This is the rear end of the robot's bodywork. It wraps round both corners on the body's given surface, which narrows toward the rear.

Heights are above ground, x is to the robot's left, and y is rearward from the wheelbase's middle. The side panels end at y = 559, the lid's edge is at 879, the leaves of its two hinges pass out over this piece with their undersides at 868, and the steel deck to be hidden has its top at 408. Pads bonded inside hold the piece to the frame.

It takes:
- key switch, M22 neck: x 150, height 660
- charging socket, M22 neck: x 0, height 660
- water filler, 40 mm neck: x −230, height 700
- two 16 mm distance sensors: x ±220, height 540
- a lamp lead of 4 mm through each side: y 612, height 830

Hands push plugs and keys here daily. Rain, and 60 °C in the sun. We need 60 a year.

A large, curved cover at 60 a year suits vacuum forming, and 5 mm ABS is stiff enough for daily plugging. The piece is a U in plan, open toward the front. As the body narrows rearward, it draws off a single tool without loose parts.

It begins at y = 561, which leaves a 2 mm seam to the side panels. It runs from height 395, 13 mm below the deck's top, to 866, which is 2 mm under the leaves of the lid's hinges and 13 mm under the lid's edge.

All openings are round, so they are simply drilled after forming: 22.3 mm for the two M22 necks, 40.5 mm for the filler, 16 mm for the sensors and 8 mm for the lamp leads. Those in the rear face stand square to the surface at their own place, so that each collar sits flat on the curve and can seal.

The model, in CadQuery:

```python
"""Tail."""

import math
import cadquery as cq

WALL = 5  # formed ABS
SKIN_ROWS = [(130, 425, -936, 740), (290, 421, -936, 746), (450, 416, -934, 750), (610, 410, -916, 750),
             (760, 401, -894, 748), (880, 391, -870, 738), (965, 363, -816, 698), (1023, 294, -714, 602),
             (1052, 185, -517, 410), (1062, 71, -247, 143), (1065, 0, -50, -50)]
SKIN_PLAN = [(0.2, 0), (0.58, 0), (0.88, 0.055), (0.985, 0.13), (1, 0.25), (1.01, 0.4), (1, 0.55), (1, 0.7),
             (1.005, 0.84), (1, 0.915), (0.89, 0.975), (0.58, 0.996), (0.2, 1)]
WAIST_Z = 868
TAIL_Y, TAIL_Z = 561, 395
TAIL_SONAR, TAIL_PORTS = (220, 540), [(150, 660), (0, 660), (-230, 700)]  # x, z; isolator, charging socket and water filler
SONAR_D = 16
TAIL_LEAD_D = 8
PANEL_HOLE = 22.3  # IEC 60947-5-1 panel hole
FILLER_HOLE = 40.5
SIDES = (1, -1)  # left, right


def both_sides(half):
    """Completes an outline of which the +x half is given."""
    return [*half, *[(-x, *rest) for x, *rest in reversed(half) if x]]


SKIN_RING = both_sides(SKIN_PLAN)


def blend(points, s, closed=False):
    """A point of the cubic B-spline over control points."""
    k = math.floor(s) if closed else min(max(math.floor(s), 0), len(points) - 4)
    f = s - k
    weights = ((1 - f) ** 3, 3 * f ** 3 - 6 * f * f + 4, -3 * f ** 3 + 3 * f * f + 3 * f + 1, f ** 3)
    return [sum(w * points[(k + j) % len(points)][i] for j, w in enumerate(weights)) / 6 for i in range(len(points[0]))]


def skin_point(around, up):
    z, half, front, rear = blend(SKIN_ROWS, up)
    x, y = blend(SKIN_RING, around, closed=True)
    return cq.Vector(half * x, front + (rear - front) * y, z)


def skin_slopes(around, up):
    return ((skin_point(around + 0.01, up) - skin_point(around - 0.01, up)) * 50,
            (skin_point(around, up + 0.01) - skin_point(around, up - 0.01)) * 50)


def skin_normal(around, up):
    along, rising = skin_slopes(around, up)
    return along.cross(rising).normalized()


def on_skin(x, z):
    """The tangent plane at (x, z) of the rear."""
    around, up = 11.5, 3
    for _ in range(12):
        p = skin_point(around, up)
        u, v = skin_slopes(around, up)
        area = u.x * v.z - u.z * v.x
        around += max(-0.6, min(0.6, ((x - p.x) * v.z - (z - p.z) * v.x) / area))
        up += max(-0.6, min(0.6, ((z - p.z) * u.x - (x - p.x) * u.z) / area))
    return cq.Plane(origin=skin_point(around, up), xDir=skin_slopes(around, up)[0], normal=skin_normal(around, up))


def skin(depth=0):
    """The whole body as one solid, so far under its outer surface."""
    levels, count, sections = 2 * (len(SKIN_ROWS) - 3), 2 * len(SKIN_RING), []
    for level in range(levels + 1):
        places = [(11.5 + k / 2, level / 2) for k in range(count)]
        points = [skin_point(*p) - skin_normal(*p) * depth for p in places]
        if level in (0, levels):
            points = [cq.Vector(p.x, p.y, points[0].z) for p in points]
        edge = cq.Edge.makeSpline(points, periodic=True, parameters=list(range(count + 1)))
        sections.append(cq.Wire.assembleEdges([edge]))
    return cq.Solid.makeLoft(sections)


TAIL_SONARS = [on_skin(s * TAIL_SONAR[0], TAIL_SONAR[1]) for s in SIDES]
ISOLATOR, CHARGE_PORT, FILLER = (on_skin(*port) for port in TAIL_PORTS)
TAIL_LEAD = (612, 830)  # y, z of the tail lamps' leads

tail = (
    cq.Workplane(origin=(0, TAIL_Y, TAIL_Z))
    .box(1000, 800 - TAIL_Y, WAIST_Z - 2 - TAIL_Z, centered=(True, False, False))
    .intersect(cq.Workplane(obj=skin()))
    .cut(cq.Workplane(obj=skin(WALL)))
    .cut(cq.Workplane("YZ").moveTo(*TAIL_LEAD).circle(TAIL_LEAD_D / 2).extrude(1200, both=True))
)
for places, diameter in ((TAIL_SONARS, SONAR_D), ([CHARGE_PORT, ISOLATOR], PANEL_HOLE), ([FILLER], FILLER_HOLE)):
    for place in places:
        tail = tail.cut(cq.Workplane(place).circle(diameter / 2).extrude(15, both=True))

result = tail
```
